Close the square end of a drive box on an exoskeleton's thigh. From the joint axis, z runs along the box and y to the rear. The two cheeks are 62 mm apart outside and 54 inside, and end at z 182. The front cover lies on the plane y -48.5 and runs to z 184, with two screws at x ±16, z 178. The rear cover's outer face is at y 50 and ends at z 158. Each cheek offers a screw hole at y -41, z 174. Inside, motor parts reach z 181 within 24 mm of the middle. A second box may come to within 2 mm of z 184, yet a 7.4 mm cable must leave here toward it, through a slit grommet made for a 13 mm hole in a 2 mm wall. The loads are only cable tugs and knocks, indoors; 240 a year.

With 2 mm between the boxes, a cable cannot leave straight through the end. I sink a recess into the rear corner, 25 mm along each face and 20 wide, with a floor at 45 degrees. The grommet sits in that floor, so the cable bends away inside the cap's own outline.

Such a hollow with thin walls suits nylon powder printing, which needs no mould. The end wall is 2 mm thick and just clears the motor parts. The recess has 2 mm walls too, which is what the grommet grips.

The rear wall continues the cover's outer face and leaves a 0.3 mm joint to its edge. In front, a thick block between the cheeks takes tapping screws from three sides, in 2.3 mm pilot holes: two from the front cover and one from each cheek. A channel hollows the block's middle. The nylon is dyed black.

Screws at the front alone would leave the 2 mm end wall to carry the grommet on a 75 mm arm: a 5 N cable tug along z would lift the rear corner by about 10 mm, and 25 N would bend the wall at 45 MPa, close to the nylon's strength of about 48 MPa. So each rear corner has a boss inside, from x ±21 to ±26.7, with a 2.3 mm pilot hole at y 41, z 164 for one more tapping screw. I ask the cheeks' designer for a 3.4 mm hole there in each cheek.

With the rear held, a 25 N tug mostly bends the recess floor. It puts 18 N square to the floor, midway between side walls 20 mm apart: 88 N mm on the 22 mm of floor that the grommet's hole leaves, or about 6 MPa. If the nearer rear screw took the whole tug, it would press on 15 mm² of nylon at less than 2 MPa.

The front block is 53.6 mm wide. Printed nylon varies by about 0.3 mm, so a block of the gap's full 54 mm could jam between the cheeks.

The model, in CadQuery:

```python
"""End cap."""

import math
import cadquery as cq

LEFT, RIGHT = 1, -1

TAPPING_PILOT = 2.3
BOX_HALF = 31
BOX_INNER = 27
BOX_R = 48.5
BOX_LENGTH = 184
PLATE_END = BOX_LENGTH - 2
COVER_T = 1.5
COVER_R = BOX_R
LID_END = 158
SKIN = COVER_R + COVER_T
RECESS_X = 13
RECESS_CORNER = 25
BUSHING_HOLE = 13
COVER_PAIR = [(x, 178) for x in (-16, 16)]
THIGH_BUSHING = cq.Plane(
    origin=(RECESS_X, SKIN - 11, BOX_LENGTH - RECESS_CORNER + 11),
    xDir=(1, 0, 0),
    normal=(0, 1, 1),
)
END_CAP_SPOTS = [(-41, 174), (41, 164)]


def block(x0, x1, y0, y1, z0, z1):
    return (
        cq.Workplane("XY")
        .box(abs(x1 - x0), abs(y1 - y0), abs(z1 - z0))
        .translate(((x0 + x1) / 2, (y0 + y1) / 2, (z0 + z1) / 2))
    )


inner = BOX_INNER - 0.3


def corner(size, half_width):
    return (
        cq.Workplane("YZ", origin=(RECESS_X, 0, 0))
        .polyline([(SKIN, BOX_LENGTH), (SKIN - size, BOX_LENGTH), (SKIN, BOX_LENGTH - size)])
        .close()
        .extrude(half_width, both=True)
    )


cap = (
    block(-BOX_HALF, BOX_HALF, -COVER_R, SKIN, PLATE_END, BOX_LENGTH)
    .union(block(-BOX_HALF, BOX_HALF, COVER_R, SKIN, LID_END, BOX_LENGTH))
    .union(block(-inner, inner, COVER_R - 1, SKIN, LID_END, BOX_LENGTH))
    .union(block(0.2 - BOX_INNER, BOX_INNER - 0.2, -COVER_R, -36, 169, PLATE_END))  # slides in between the cheeks
    .cut(block(-10, 10, -COVER_R + 2, -36, 169, PLATE_END))
)
for side in (LEFT, RIGHT):  # bosses for the rear screws, which take the cable's tug; the recess is cut after them
    cap = cap.union(block(side * 21, side * inner, 37, COVER_R, LID_END, 168))

# the cable leaves by a slanted recess, so that the boxes can close up
cap = cap.union(corner(RECESS_CORNER + 2 * math.sqrt(2), 12)).cut(corner(RECESS_CORNER, 10))
cap = cap.cut(block(-BOX_HALF, BOX_HALF, 0, SKIN, LID_END - 5, LID_END + 0.3))

cap = cap.cut(cq.Workplane(THIGH_BUSHING).circle(BUSHING_HOLE / 2).extrude(-2.1))
cap = cap.cut(
    cq.Workplane("XZ", origin=(0, -COVER_R, 0))
    .pushPoints(COVER_PAIR)
    .circle(TAPPING_PILOT / 2)
    .extrude(-10)
)
for side in (LEFT, RIGHT):
    cap = cap.cut(
        cq.Workplane("YZ", origin=(side * BOX_INNER, 0, 0))
        .pushPoints(END_CAP_SPOTS)
        .circle(TAPPING_PILOT / 2)
        .extrude(-side * 7)
    )

result = cap
```
